Our barrow's wheels run on a plain 20 mm steel bar, and we want a tube round it to take most of the bending. The datum is the barrow's centreline, measuring outwards along the axle.

Two frame plates, 5 mm thick, rest on top of the tube at ±141 mm. The bar is drawn up against the inside of the tube by two M8 bolts from above, at ±80 mm. Wheel centres are at ±288 mm, and each pushes up with 1,060 N. The hubs are 75 mm long, with a steel sleeve of 25 mm outside diameter at the inner face. A fixed washer outside each hub has its inner face at ±326 mm. The tube's ends must stop the hubs moving inwards, with about 1 mm of total play. It gets wet and muddy. 2,000 a year.

Hub and washers fix the length: 326 less 75 of hub and 1 of play leaves ±250 mm, so the tube is 500 mm long, and its sawn ends act as the stops.

Its bore must pass a 20 mm bar after galvanising. Stock tube of 26.9 x 2.6 has a bore of 21.7 mm, which leaves about 1.5 mm once zinc is on.

Each wheel acts 147 mm outside its plate, so the tube sees 1,060 × 147 = 156 Nm, constant between the plates. The weakest section is at the bolt holes. Ignoring any help from the bar, I get about 202 MPa there. S235 would have little in hand, so I use S355.

The two 9 mm holes go through the top wall only; the wall below stays whole. The tube is sawn and drilled, with nothing else to machine, and its open ends vent it in the zinc bath.

The model, in CadQuery:

```python
"""Axle tube, along z with the barrow's centreline at z = 0; +x is up."""

import cadquery as cq

AXLE_TUBE_D = 26.9
AXLE_TUBE_WALL = 2.6
AXLE_TUBE_L = 500
AXLE_BOLT_X = 80
HOLE = 9

tube = (
    cq.Workplane("XY", origin=(0, 0, -AXLE_TUBE_L / 2))
    .circle(AXLE_TUBE_D / 2)
    .circle(AXLE_TUBE_D / 2 - AXLE_TUBE_WALL)
    .extrude(AXLE_TUBE_L)
)

bolt_holes = (
    cq.Workplane("YZ")
    .pushPoints([(0, AXLE_BOLT_X), (0, -AXLE_BOLT_X)])
    .circle(HOLE / 2)
    .extrude(AXLE_TUBE_D)
)

result = tube.cut(bolt_holes)
```
